At each end of an indoor robot, a powder-coated sheet wall meets the plastic deck above it in a flush seam. We want a rubbing strip just below that seam, standing slightly proud, so that a light brush against a cabinet marks neither paint nor deck. Measured down from the seam, the wall is free for 16 mm before a hatch begins; across, it is flat for 480 mm between rounded corners. The strip carries no load beyond such brushes, at 5 to 40 °C. Two go on each robot, 240 a year.

EPDM rubber is soft enough not to scratch a cabinet and keeps its flexibility over this temperature range. A strip 2 mm thick stands that far proud of both wall and deck, so it touches before they do.

It is 478 mm long and 14 mm high, which keeps it on the flat part of the wall and 2 mm clear of the hatch. The corners have a 5 mm radius, because square rubber corners are the first to peel. There are no holes: the whole back is left for bonding.

I cut it by laser from sheet. At 240 a year that needs no die.

CAD program (FreeCAD, mm):

```python
"""Seam strip. The origin is the middle of its back: y points up, with the seam at y = 7, and z points out from the wall."""

import FreeCAD as App
import Part
from FreeCAD import Vector

STRIP_W, STRIP_H, STRIP_T = 478, 14, 2

strip = Part.makeBox(STRIP_W, STRIP_H, STRIP_T, Vector(-STRIP_W / 2, -STRIP_H / 2, 0))
upright = [e for e in strip.Edges if abs(e.BoundBox.ZLength - STRIP_T) < 0.01]
strip = strip.makeFillet(5, upright)

result = strip
Part.show(result)
```
